- One pad lies under a robot's battery pack and one on top, so that the pack cannot rattle, even when the robot is carried on end or turned over.
- Pack: 1.3 kg. Its full-height part, which holds the cells, is 116 x 80 mm, with 2 mm chamfers round its lower edge.
- A lifting strap, 80 x 20 and 1 thick, lies in the middle of the top.
- Room: floor and lid are 76.7 apart and the pack is 70 high, so each pad has 3.36.
- The lid is closed by finger screws; this pad may add at most 50 N.
- The same piece should serve above and below.
- 600 a year.

Force sets the area. Soft foam that presses with 20 kPa at 30% squeeze may cover at most 2,500 mm² for 50 N, while a full sheet under the cells would cover over 9,000.

So the pad is a frame: 110 x 74 mm outside and 6 mm wide, about 2,060 mm². That gives some 41 N, three times the pack's weight of 13 N. Free thickness is 5 mm; in 3.36 mm the foam is squeezed by a third.

The outside edge stays 3 mm inside the cells' outline, clear of the lower chamfer. The opening of 98 x 62 mm leaves the strap free, so one shape serves both places. The corners have a 4 mm radius.

It is die-cut from sheet: a simple steel-rule die cuts both outlines in one stroke.

The model, in build123d:

```python
"""Battery pad."""

from build123d import *

FOAM_T = 5
BATTERY_SIZE = (142, 80, 70)
PACK_HEAD = 26
PAD_FRAME = 6


def prism(face, low, high, mode=Mode.ADD, plane=Plane.XY):
    """Extrudes a flat outline between two heights over a plane."""
    return extrude(plane.offset(low) * face, high - low, dir=plane.z_dir, mode=mode)


def rounded(size, radius, at=(0, 0)):
    with BuildSketch() as sketch:
        with Locations(at):
            RectangleRounded(*size, radius)
    return sketch.sketch


def grown(size, margin):
    return tuple(side + 2 * margin for side in size)


CELLS_SIZE = (BATTERY_SIZE[0] - PACK_HEAD, BATTERY_SIZE[1])

with BuildPart() as pad:
    prism(rounded(grown(CELLS_SIZE, -3), 4), 0, FOAM_T)
    prism(rounded(grown(CELLS_SIZE, -3 - PAD_FRAME), 4), 0, FOAM_T, Mode.SUBTRACT)

result = pad.part
```
